Design the top plate of an outrunner's rotor. It joins the magnet ring to the shaft and carries the propeller. Heights are from the top of the upper bearing.

- Shaft: 10 mm, with a 14 mm head that rests on the bell at 8 mm. It must sit tight without a key.
- The bell presses on the bearing's inner ring (13.8 mm outside) and on nothing else. Bearing post and windings also end at height 0.
- Magnet ring: 67 mm bore, 69 mm outside, upper edge at 4 mm. The bell must hold it.
- Propeller: a flat seat at 8 mm, held by two M3 screws 20 mm apart that reach 6.3 mm into the bell.
- Up to 4,800 rpm, 2.4 N m and 75 N of thrust.
- The windings below need cooling air; rain may fall in.
- 360 a year.

At 4,800 rpm the magnets have to run true to the shaft. So the bell is turned from aluminium bar, with the shaft's bore and the magnets' spigot cut in one chucking.

The bore is 9.97 mm, a press fit over nearly the full 8 mm of height. A land 13.5 mm wide reaches down to the inner ring; everything else stays 0.8 mm higher, clear of post and windings.

The spigot is 66.97 mm across and about 3 mm high. Full torque puts 2.4 / 0.0335 = 72 N on some 600 mm² of glue, or 0.12 MPa.

On top, a 28 mm flat carries the propeller, and from there the bell slopes down to the rim. At the screws it is 7.2 mm thick, enough for their 6.3 mm. Eight 14 mm holes let air through and leave 3.6 mm spokes between them.

The model, in FreeCAD:

```python
"""Motor bell. The top of the upper bearing, the brief's height 0, is at z = 24."""

import math
import FreeCAD as App
import Part
from FreeCAD import Vector

POST_H = 24
BEARING_BORE = 10
CAN_D = 69
CAN_BORE = 67
CAN_Z1 = 28
BELL_TOP, BELL_RIM, BELL_HUB_D, RACE_D = 32, 30, 28, 13.5
VENT_R, VENT_D = 23, 14
PROP_SCREW_R = 10
Z = Vector(0, 0, 1)
SIDES = (1, -1)


def sin(degrees):
    return math.sin(math.radians(degrees))


def cos(degrees):
    return math.cos(math.radians(degrees))


def ring_of(r, count, first=0):
    angles = [first + 360 * i / count for i in range(count)]
    return [(r * cos(a), r * sin(a)) for a in angles]


def section(points):
    """Half of a round piece about z, as (diameter, z)."""
    corners = [Vector(d / 2, 0, z) for d, z in points]
    return Part.Face(Part.makePolygon(corners + corners[:1]))


def hole(at, along, d, depth):
    return Part.makeCylinder(d / 2, depth, Vector(*at), along)


SHAFT_SEAT = BEARING_BORE - 0.03
SPIGOT_Z = POST_H + 0.8
BELL_UNDER = [
    (RACE_D, POST_H),
    (RACE_D, SPIGOT_Z),
    (CAN_BORE - 0.7, SPIGOT_Z),
    (CAN_BORE - 0.03, SPIGOT_Z + 0.3),
    (CAN_BORE - 0.03, CAN_Z1),
    (CAN_D, CAN_Z1),
    (CAN_D, BELL_RIM - 1),
]
BELL_OVER = [(CAN_D - 2, BELL_RIM), (BELL_HUB_D, BELL_TOP)]
PROP_SCREWS = [(0, s * PROP_SCREW_R) for s in SIDES]
BELL_HOLES = [hole((*p, BELL_TOP), -Z, 3, 8.5) for p in PROP_SCREWS]
BELL_HOLES += [hole((*p, BELL_TOP), -Z, VENT_D, 12) for p in ring_of(VENT_R, 8, 22.5)]

profile = section([
    (SHAFT_SEAT, POST_H),
    *BELL_UNDER,
    *BELL_OVER,
    (SHAFT_SEAT + 0.8, BELL_TOP),
    (SHAFT_SEAT, BELL_TOP - 0.4),
])
part = profile.revolve(Vector(0, 0, 0), Z, 360)
for h in BELL_HOLES:
    part = part.cut(h)

result = part
Part.show(result)
```
